This part spreads the pull of one lifting post over a suction pad that holds a quarter of a 1,000 kg stone slab, 2.45 kN. The post, a 75 mm square steel tube, stands upright at the datum; the pad offers four M8 threads in stand-offs 17 mm across flats, at 100 mm to either side along the pad and 50 mm across it, with 16 mm washers under the screw heads. A hose fitting 20 mm wide rises from the pad at 128 mm along and 106 mm across and must stay free; the surroundings are wet, and 1,200 pieces a year are wanted.

A flat plate does this job: the post is welded to its middle and four screws hold its corners. S355 suits the weld, and the laser cuts outline and holes together.

The load bends the plate between the post's side and the screws, a lever of 62.5 mm. Two screws on each side carry 1,226 N, so a plate 136 mm wide and 6.35 mm thick sees 1,226 × 62.5 / 914 mm³ = 84 N/mm², well below yield.

At 234 x 136 mm the edges lie 17 and 18 mm outside the screw centres. The washers sit fully on the plate, and the hose fitting stays clear. The holes are 9 mm, which takes up small errors between the four stand-offs.

The model, in build123d:

```python
"""Pad foot."""

from build123d import *

PLATE_6 = 6.35
CLEAR = {3: 3.2, 4: 4.5, 5: 5.5, 6: 6.6, 8: 9, 12: 13}
RIGHT = (1, 0, 0)
BACK = (0, 1, 0)
UP = (0, 0, 1)
STUDS = [(x, y) for x in (-100, 100) for y in (-50, 50)]
FOOT_L, FOOT_W, FOOT_R = 234, 136, 8


def at(point, way=UP, across=None):
    """A place whose z axis points along way, and whose x axis along across."""
    return Location(Plane(origin=point, z_dir=way, x_dir=across or (BACK if way[0] else RIGHT)))


def boss(d, start, way, length, mode=Mode.ADD):
    with Locations(at(start, way)):
        Cylinder(d / 2, length, align=(Align.CENTER, Align.CENTER, Align.MIN), mode=mode)


def drill(d, start, way, depth):
    boss(d, start, way, depth, Mode.SUBTRACT)


def slab(w, h, r, z0, z1, mode=Mode.ADD, plane=Plane.XY, centre=(0, 0)):
    with BuildSketch(plane.offset(z0)) as outline, Locations(centre):
        RectangleRounded(w, h, r)
    extrude(outline.sketch, z1 - z0, dir=plane.z_dir, mode=mode)


with BuildPart() as p:
    slab(FOOT_L, FOOT_W, FOOT_R, 0, PLATE_6)
    for x, y in STUDS:
        drill(CLEAR[8], (x, y, 0), UP, PLATE_6)

result = p.part
```
